A tape folder must draw back 30 mm to the right before a blade falls. Design the arm that joins folder, guide rail and air cylinder. Datum: the rail's centre line and the runner's middle with the folder forward; x right, z up, y forward from the head's front face.

- Runner: mounting face at y 10, four M3 threads at x ±5, z ±7.5.
- Folder: its right face is at x -54.5, with M3 threads at y 5, z -7 and 4. Its screws must not stand proud.
- Cylinder rod: M4 thread along x at y 8, z 21, with a nut on each side of the arm. It pushes with 47 N, and must not load the rail through misalignment.
- Fixed: the head's face at y 0; the rail from x -16.5 rightward, out to y 6.5; the cylinder's body from x -13.5 rightward, above z 13.
- Tape: it runs to the folder across the arm's front, at y 17 and beyond.

The folder's place along x must be adjustable by 1 mm. Lint; 120 a year.

The arm has faces in two directions that must agree, so I mill it from one block of 6061; it is also light to stop and start.

A plate 6 mm thick lies on the runner. Its top edge is at z 12, 1 mm under the cylinder. At the left it joins an upright, 6 mm wide, that reaches back to 0.5 mm from the head and up to z 27. Drawn back 30 mm, the upright ends at x -18.5, still 2 mm short of the rail.

The rod lies in a fork 4.6 mm wide, open to the rear. The M4 thread is loose in it, so only push and pull pass, and the two nuts set the folder's place. The nuts are held by threadlocker and leave the arm about 0.1 mm of play; drawn tight, they would clamp it to the rod and pass side load to the rail. The push acts 21 mm above the rail: 47 x 0.021 = 1.0 N m on the runner. In the upright it causes about 47 x 9/(15.5 x 6²/6) = 4.5 MPa.

The runner's screws sit in counterbores 3.5 mm deep. The folder's are countersunk, flush with the upright's right face.

CAD program (build123d, mm):

```python
"""Folder arm. It carries the folder on the guide's runner; its fork lies loose round the piston rod, between two nuts.

Drawn from the needle's point on the table top, with y to the rear; the brief's datum lies at x 68.5, y -36, z 14.
"""

import math
from build123d import *

CLEAR = {3: 3.4, 4: 4.5, 5: 5.5, 6: 6.6, 8: 9, 10: 11}  # ISO 273 medium
COUNTERBORE = {3: 6.5, 4: 8, 5: 10, 6: 11, 8: 15}


def grid(us, vs):
    return [(u, v) for u in us for v in vs]


def about(centre, du, dv):
    return grid((centre[0] - du, centre[0] + du), (centre[1] - dv, centre[1] + dv))


HEAD_FRONT = -36
FOLDER_AT = (-44, 35)
FOLDER_RAIL_Z = 14
FOLDER_RUNNER_X = 68.5
FOLDER_RUNNER_Y = HEAD_FRONT - 10
FOLDER_RUNNER_SCREWS = about((FOLDER_RUNNER_X, FOLDER_RAIL_Z), 5, 7.5)
FOLDER_ARM_X = (14, 20)
FOLDER_ARM_T = 6
FOLDER_BLOCK_SCREWS = [(-41, 7), (-41, 18)]
CUT = Mode.SUBTRACT
AXES = {"x": Vector(1, 0, 0), "y": Vector(0, 1, 0), "z": Vector(0, 0, 1)}


def plane(axis, level):
    return {"x": Plane.YZ.offset(level), "y": Plane.XZ.offset(-level), "z": Plane.XY.offset(level)}[axis]


def point(axis, level, at):
    return {"x": (level, at[0], at[1]), "y": (at[0], level, at[1]), "z": (at[0], at[1], level)}[axis]


def outline(corners):
    """A face through corners (u, v) or (u, v, radius)."""
    with BuildSketch() as sketch:
        Polygon(*[c[:2] for c in corners], align=None)
        for c in corners:
            if len(c) > 2 and c[2]:
                fillet(sketch.vertices().sort_by_distance((c[0], c[1], 0))[0], c[2])
    return sketch.sketch


def slab(axis, shape, start, end, mode=Mode.ADD, draft=0):
    """Extrudes a face, or a list of corners."""
    face = outline(shape) if isinstance(shape, list) else shape
    with BuildSketch(plane(axis, start)) as sketch:
        add(face)
    way = AXES[axis] * math.copysign(1, end - start)
    faces = [f if f.normal_at().dot(way) > 0 else -f for f in sketch.sketch.faces()]
    extrude(faces, abs(end - start), taper=draft, mode=mode)


def block(x0, x1, y0, y1, z0, z1, mode=Mode.ADD):
    with Locations(((x0 + x1) / 2, (y0 + y1) / 2, (z0 + z1) / 2)):
        Box(abs(x1 - x0), abs(y1 - y0), abs(z1 - z0), mode=mode)


def rounds(axis, centres, d, start, end, mode=Mode.ADD):
    with BuildSketch(plane(axis, start)) as sketch:
        with Locations(*centres):
            Circle(d / 2)
    extrude(sketch.sketch, abs(end - start), dir=AXES[axis] * math.copysign(1, end - start), mode=mode)


def holes(axis, centres, d, start, end):
    rounds(axis, centres, d, start, end, CUT)


def cones(axis, centres, d, face, depth):
    """90 degree countersinks, d across at the face; depth has the sign of the way in."""
    way = AXES[axis] * math.copysign(1, depth)
    with Locations(*[Plane(point(axis, face, c), z_dir=way) for c in centres]):
        Cone(d / 2, d / 2 - abs(depth), abs(depth), align=(Align.CENTER, Align.CENTER, Align.MIN), mode=CUT)


def counterbored(axis, centres, d, face, back, depth=None):
    holes(axis, centres, CLEAR[d], face, back)
    holes(axis, centres, COUNTERBORE[d], face, face + math.copysign(depth or d + 0.5, back - face))


def countersunk(axis, centres, d, face, back):
    """For ISO 10642 heads."""
    holes(axis, centres, CLEAR[d], face, back)
    cones(axis, centres, 2.25 * d, face, math.copysign((2.25 * d - CLEAR[d]) / 2, back - face))


(left, right), (y, z), front = FOLDER_ARM_X, FOLDER_AT, FOLDER_RUNNER_Y - FOLDER_ARM_T
low, high, end, rear = FOLDER_RAIL_Z - 12, FOLDER_RAIL_Z + 12, FOLDER_RUNNER_X + 11, HEAD_FRONT - 0.5
with BuildPart() as part:
    slab("y", [(left, low), (end, low, 3), (end, high, 3), (right, high, 3.1), (right, z + 6), (left, z + 6)], front, FOLDER_RUNNER_Y)
    block(left, right, FOLDER_RUNNER_Y, rear, low, z + 6)
    block(left, right, y - 2.5, rear, z - 2.3, z + 2.3, CUT)
    counterbored("y", FOLDER_RUNNER_SCREWS, 3, front, FOLDER_RUNNER_Y)
    countersunk("x", FOLDER_BLOCK_SCREWS, 3, right, left)

result = part.part
```
